Please design the upright piece that straddles our air cylinder and carries a proximity sensor and a cable connector. It stands on a base seat 166 mm wide; heights count from that seat, sideways sizes from the cylinder's axis. In the middle, over a width of 98 mm, the base rises 2 mm above the seat, and your part must stand clear of that.

The cylinder is 75.5 mm square, its axis 52 mm up. It is already in place, so your part comes down over it. Behind stand two braces, 12 mm wide, centred 55 mm to each side, with M6 threads 21 and 51 mm up, 15 mm deep.

The M12 x 1 sensor looks forward, 137.5 mm up and 30.5 mm to either side; one nut locks it from behind. The connector needs a 20 mm opening with four M4 threads on 30 x 20 mm, centred 184 mm up.

A slide's rails stop 2 mm in front of the part, so fixings may not stand out there. It carries only these fittings and tugs on their cables. 50 a year.

Nothing here loads the part much, so the fixings set its thickness. An M6 head needs 6 mm to lie flush in front; 4 mm under it makes a 10 mm plate, and an M6 x 16 then reaches 12 mm into the brace. The same 10 mm gives the sensor about nine turns of M12 x 1 thread, so one lock nut is enough.

I mill it from 6061 plate, faced and chamfered on both sides. The arch is 100 mm wide and 104 mm high, which clears the cylinder by 12 mm at the sides and 14 mm on top as the plate comes down. It clears the base's raised middle by 1 mm on each side, so it can't be much narrower.

The counterbores reach 49.5 mm from the axis and the arch's side lies at 50, so they would leave a torn edge. I open them into the arch instead.

Above the arch the plate steps in, to 102 mm at the sensors and 51 mm at the connector. Both sensor positions are tapped. Some spare M3 and M4 threads are added.

CAD program (CadQuery, mm):

```python
"""Cross plate, lying flat: x across from the cylinder's axis, y up, z rearward from the front face. The base seat lies at y = 13, so heights here are 13 mm more than those over the seat."""

import math
import cadquery as cq

EDGE = 0.5  # chamfer of milled outlines and lead-in of seats
DRILL_POINT = 140
TAP_DRILL = {3: 2.5, 4: 3.3, 6: 5, 8: 6.8, 10: 8.5}
CLEAR = {3: 3.4, 4: 4.5, 6: 6.6, 8: 9}
COUNTERBORE = {3: 6, 4: 8, 6: 11, 8: 14}
BASE_W = 166
LEDGE_Z, LEDGE_Y = 13, 49
BRACE_T = 12
BRACE_Y = LEDGE_Y + BRACE_T / 2
BRACE_SCREWS_Z = (34, 64)
PLATE_T = 10
PLATE_TOP = 217
ARCH_W, ARCH_TOP, ARCH_R = 100, 117, 20
NOTCH_Z, NOTCH_R = 88, 8
SHOULDER_SLOPE, SHOULDER_FILLET = 50, 5
LOW_SHOULDER_Y, LOW_SHOULDER_Z = 73.5, 109
HIGH_SHOULDER_Y, HIGH_SHOULDER_Z = 51, 154
TAB_W, TAB_CORNER = 51, 5
EYE_D, EYE_Z, EYE_PATTERN = 20, 197, (30, 20)
SENSOR_Y, SENSOR_Z = 30.5, 150.5
CLIP_Z, CLIP_PITCH = 129, 24
LEG_HOLES = [(-79.5, 68.5), (-70, 48.5)]
EDGE_HOLES_Z, EDGE_THREAD, EDGE_DRILL = (61, 81), 8, 10.5
PLATE_SINK = 6
SENSOR_D = 12


def tan(degrees):
    return math.tan(math.radians(degrees))


def mirrored(half):
    """A closed outline from its half on +x."""
    return [*half, *[(-p[0], *p[1:]) for p in reversed(half)]]


def tapped(d, thread, drill):
    """What drill and tap take out, from x = 0 along +x, with the drill's point and a 90 degree countersink."""
    r, core, mouth = d / 2, TAP_DRILL[d] / 2, d / 2 + 0.3
    points = [
        (-1, 0), (-1, mouth), (0, mouth), (mouth - r, r), (thread, r), (thread, core),
        (drill, core), (drill + core / tan(DRILL_POINT / 2), 0),
    ]
    return cq.Workplane("XY").polyline(points).close().revolve(360, (0, 0, 0), (1, 0, 0))


BRACE_SCREWS = [(side * BRACE_Y, z) for side in (-1, 1) for z in BRACE_SCREWS_Z]
PLATE_OUTLINE = mirrored([
    (ARCH_W / 2, ARCH_TOP, ARCH_R), (ARCH_W / 2, LEDGE_Z), (BASE_W / 2, LEDGE_Z), (BASE_W / 2, NOTCH_Z), (LOW_SHOULDER_Y, NOTCH_Z, NOTCH_R), (LOW_SHOULDER_Y, LOW_SHOULDER_Z),
    (HIGH_SHOULDER_Y, LOW_SHOULDER_Z + (LOW_SHOULDER_Y - HIGH_SHOULDER_Y) * tan(SHOULDER_SLOPE), SHOULDER_FILLET), (HIGH_SHOULDER_Y, HIGH_SHOULDER_Z),
    (TAB_W / 2, HIGH_SHOULDER_Z + (HIGH_SHOULDER_Y - TAB_W / 2) * tan(SHOULDER_SLOPE), SHOULDER_FILLET), (TAB_W / 2, PLATE_TOP - TAB_CORNER), (TAB_W / 2 - TAB_CORNER, PLATE_TOP)])
EYE_HOLES = [(sx * EYE_PATTERN[0] / 2, EYE_Z + sy * EYE_PATTERN[1] / 2) for sx in (-1, 1) for sy in (-1, 1)]
SENSOR_HOLES = [(side * SENSOR_Y, SENSOR_Z) for side in (-1, 1)]
CLIP_HOLES = [(side * SENSOR_Y + way * CLIP_PITCH / 2, CLIP_Z) for side in (-1, 1) for way in (-1, 1)]

# The front face looks along -z, so its local y points down
front = cq.Workplane(cq.Plane(origin=(0, 0, 0), xDir=(1, 0, 0), normal=(0, 0, -1)))
rear = cq.Workplane("XY", origin=(0, 0, PLATE_T))

plate = cq.Workplane("XY").polyline([p[:2] for p in PLATE_OUTLINE]).close().extrude(PLATE_T)
for x, y, radius in (p for p in PLATE_OUTLINE if len(p) == 3):
    plate = plate.edges("|Z").edges(cq.selectors.NearestToPointSelector((x, y, PLATE_T / 2))).fillet(radius)
plate = plate.faces("|Z").edges().chamfer(EDGE)

for d, places in ((EYE_D, [(0, EYE_Z)]), (SENSOR_D, SENSOR_HOLES), (4, EYE_HOLES), (3, CLIP_HOLES + LEG_HOLES)):  # the eye; M12 x 1, M4 and M3 threads
    plate = plate.copyWorkplane(rear).pushPoints(places).cskHole(d, d + 0.6, 90)
    plate = plate.copyWorkplane(front).pushPoints([(x, -y) for x, y in places]).cskHole(d, d + 0.6, 90)

plate = (
    plate.copyWorkplane(front)
    .pushPoints([(x, -y) for x, y in BRACE_SCREWS])
    .cboreHole(CLEAR[6], COUNTERBORE[6], PLATE_SINK)
)
# the counterbores open into the arch; these screws carry next to no shear
plate = plate.cut(
    cq.Workplane("XY")
    .pushPoints([(0, z) for z in BRACE_SCREWS_Z])
    .rect(2 * BRACE_Y, COUNTERBORE[6])
    .extrude(PLATE_SINK)
)

for z in EDGE_HOLES_Z:
    plate = plate.cut(tapped(4, EDGE_THREAD, EDGE_DRILL).translate((-BASE_W / 2, z, PLATE_T / 2)))

result = plate
```
